Between the body and the head of a bellboy-shaped robot sits this ring, which shows the bow tie, a dark polycarbonate piece that passes infrared and is glued in from behind, and hides a depth camera. With the datum on the robot's axis at the body shell's flat top, 357 mm across, the head's lower edge hangs 39 mm higher with an inner radius of 166 mm; four M4 screws go down at 150 mm radius on the diagonals, 20 mm square posts rise 141 mm to each side and 42 mm forward, and 64 mm to each side and 132 mm back, with a lid actuator between the rear pair. The camera is 90 mm wide, reaches 44 mm up, and looks forward and 15 degrees down through lenses in the middle and 32 mm to each side, 26 mm up; the ring carries no frame load, and 1,000 are made a year.

A visible ring with windows, screw wells and a lip suits one ABS moulding with 3 mm walls, painted afterwards. It narrows upward from 357 to 336 mm, so the mould opens along the axis, and a slide forms the windows.

The bow tie does the camera's work: a knot 22 mm wide for the middle lens, and two wings from 18 to 71 mm for the outer ones. They are 25 mm high and centred 19 mm up, below the lenses, because the camera looks down over their sills.

A lip of 165 mm radius rises to 47 mm inside the head's edge and closes the joint without touching. In front it is notched 96 mm wide for the camera's top, while the outer wall stays whole.

Four deep wells bring the screws down to the body's top. The ring rests on these, and its outer edge floats 0.4 mm above the body as an even seam. The bore is notched to 161 mm radius, which clears posts and actuator.

CAD program (build123d, mm):

```python
"""Collar. The origin lies on the robot's axis, 450 mm below the body's flat top; the robot faces -y."""

from functools import cache
from math import asin, cos, degrees, radians, sin, tan
from build123d import *

WALL = 3
DRAFT = 1
TUNNEL_D = 9  # screw well, at its floor
CLEAR = {3: 3.4, 4: 4.5, 5: 5.5, 6: 6.6, 8: 9, 10: 11}  # ISO 273 medium
SEAM = 0.4
BODY_TOP = 450
COLLAR_R, COLLAR_TOP, COLLAR_LEAN, COLLAR_ARCS = 178.3, 488, 22, ((-160, 6),)
COLLAR_LIP_R, COLLAR_LIP_TOP, COLLAR_NOTCH = 165, 497, 96  # the lip is notched for the depth camera
NECK_BORE_R, NECK_SCREW_R = 138, 150
NECK_FLAT, NECK_NOTCH_R, NECK_NOTCH_PLAY = 137, 161, 2  # the bore has four flats for the gates, and notches for the posts and the lid's actuator
BOW_Z, BOW_KNOT, BOW_R = 469, (22, 25), 6
BOW_WING_X, BOW_TIP_R, BOW_FLANK_R = (18, 71), 7, 32  # each wing curves in to a blunt tip at the knot
POST = 20
UPPER_POST_AT = ((141, -42), (64, 132))  # two at the sides, and two at the back with the lid's actuator between them
UP = (Align.CENTER, Align.CENTER, Align.MIN)
DOWN = (Align.CENTER, Align.CENTER, Align.MAX)
FAR = 600


def polar(r, angle):
    return r * cos(radians(angle)), r * sin(radians(angle))


def slope(length, angle=DRAFT):
    return length * tan(radians(angle))


def slab(x=(-FAR, FAR), y=(-FAR, FAR), z=(-FAR, 2 * FAR)):
    (x0, x1), (y0, y1), (z0, z1) = sorted(x), sorted(y), sorted(z)
    return Solid.make_box(x1 - x0, y1 - y0, z1 - z0, Plane((x0, y0, z0)))


COLLAR = ((COLLAR_R, BODY_TOP + SEAM), COLLAR_LEAN, COLLAR_ARCS)


def arcs_of(wall, inset):
    """Three points for each arc of a round wall, inset from its outer face."""
    (r, z), lean, arcs = wall
    out = []
    for radius, to in arcs:
        centre = Vector(r, z) - Vector(polar(radius, lean))
        out.append([centre + Vector(polar(radius - inset, a)) for a in (lean, (lean + to) / 2, to)])
        (r, z, _), lean = centre + Vector(polar(radius, to)), to
    return out


@cache
def round_body(wall, inset=0):
    """All that lies inside a round wall."""
    arcs = arcs_of(wall, inset)
    first, last = arcs[0][0], arcs[-1][-1]
    with BuildPart() as body:
        with BuildSketch(Plane.XZ):
            with BuildLine():
                for points in arcs:
                    ThreePointArc(*points)
                Polyline(last, (0, last.Y), (0, first.Y), first)
            make_face()
        revolve(axis=Axis.Z)
    return body.part


@cache
def round_skin(wall, outer, inner, side):
    """The layer between two insets of a round wall, in front (side -1) or behind (1); it runs on past the middle."""
    a, b = arcs_of(wall, outer), arcs_of(wall, inner)
    with BuildPart() as skin:
        with BuildSketch(Plane.XZ.rotated((0, 0, side * 90 - 110))):
            with BuildLine():
                for points in a + b:
                    ThreePointArc(*points)
                Line(a[0][0], b[0][0])
                Line(a[-1][-1], b[-1][-1])
            make_face()
        revolve(axis=Axis.Z, revolution_arc=220)
    return skin.part


def through_front(outline, grow=0, side=-1):
    """An outline in x and z, drawn out through the front of the robot, or through its back (side 1)."""
    with BuildPart() as prism:
        with BuildSketch(Plane.XZ):
            add(outline)
            if grow:
                offset(amount=grow)
        extrude(amount=-side * FAR / 2)
    return prism.part


def wells(places, inset, length=70):
    """Screw wells whose undersides seat at places: their bores at inset 0, their outsides at inset WALL."""
    with BuildPart() as well:
        with Locations(*[place * Pos(0, 0, WALL - inset) for place in places]):
            Cone(TUNNEL_D / 2 + inset, TUNNEL_D / 2 + inset + slope(length), length, align=UP)
    return well.part


NECK_SCREWS = [polar(NECK_SCREW_R, a) for a in range(45, 360, 90)]
COLLAR_SEATS = [Pos(x, y, BODY_TOP) for x, y in NECK_SCREWS]


def neck_opening():
    (_, side_y), (rear_x, _) = UPPER_POST_AT
    way = POST + 2 * NECK_NOTCH_PLAY
    with BuildSketch() as opening:
        Circle(NECK_BORE_R)
        Rectangle(2 * NECK_FLAT, 2 * NECK_FLAT, rotation=45, mode=Mode.INTERSECT)
        Rectangle(2 * rear_x + way, FAR, align=(Align.CENTER, Align.MIN))
        with Locations((0, side_y)):
            Rectangle(FAR, way)
        Circle(NECK_NOTCH_R, mode=Mode.INTERSECT)
    return opening.sketch


def bow_outline():
    (x0, x1), half = BOW_WING_X, BOW_KNOT[1] / 2
    turn = degrees(asin((BOW_FLANK_R - half) / (BOW_FLANK_R - BOW_TIP_R)))  # where the tip runs into the flank
    u, v = polar(BOW_TIP_R, turn)
    tip, shoulder = x0 + BOW_TIP_R - u, x0 + BOW_TIP_R + polar(BOW_FLANK_R - BOW_TIP_R, turn)[0]
    with BuildSketch() as wing:
        with BuildLine():
            ThreePointArc((tip, -v), (x0, 0), (tip, v))
            RadiusArc((tip, v), (shoulder, half), BOW_FLANK_R)
            FilletPolyline((shoulder, half), (x1, half), (x1, -half), (shoulder, -half), radius=BOW_R)
            RadiusArc((shoulder, -half), (tip, -v), BOW_FLANK_R)
        make_face()
    with BuildSketch() as outline:
        with Locations((0, BOW_Z)):
            RectangleRounded(*BOW_KNOT, BOW_R)
            add(wing.sketch)
            add(wing.sketch, rotation=180)
    return outline.sketch


def collar_body(inset):
    """The collar with the lip that the head closes round."""
    with BuildPart() as body:
        add(round_body(COLLAR, inset))
        add(slab(z=(0, COLLAR_TOP - inset)), mode=Mode.INTERSECT)
        with Locations((0, 0, COLLAR_LIP_TOP - inset)):
            Cone(COLLAR_LIP_R - inset + slope(15), COLLAR_LIP_R - inset, 15, align=DOWN)
    return body.part


def collar_notch():
    """Room for the depth camera's top; it leaves the outer wall whole, and the head hides it."""
    with BuildSketch() as outline:
        with Locations((0, COLLAR_TOP - 2 * WALL)):
            Trapezoid(COLLAR_NOTCH, COLLAR_LIP_TOP - COLLAR_TOP + 3 * WALL, 90 - DRAFT, align=(Align.CENTER, Align.MIN))
    with BuildPart() as notch:
        add(through_front(outline.sketch))
        add(round_skin(COLLAR, -1, WALL, -1) & slab(z=(0, COLLAR_TOP)), mode=Mode.SUBTRACT)
    return notch.part


with BuildPart() as collar:
    add(collar_body(0))
    add(collar_body(WALL), mode=Mode.SUBTRACT)
    add(wells(COLLAR_SEATS, WALL, COLLAR_LIP_TOP - BODY_TOP - WALL / 2))
    add(wells(COLLAR_SEATS, 0), mode=Mode.SUBTRACT)
    extrude(neck_opening(), amount=FAR, mode=Mode.SUBTRACT)
    with Locations(*COLLAR_SEATS):
        Cylinder(CLEAR[4] / 2, 4 * WALL, mode=Mode.SUBTRACT)
    add(through_front(bow_outline()), mode=Mode.SUBTRACT)
    add(collar_notch(), mode=Mode.SUBTRACT)

result = collar.part
```
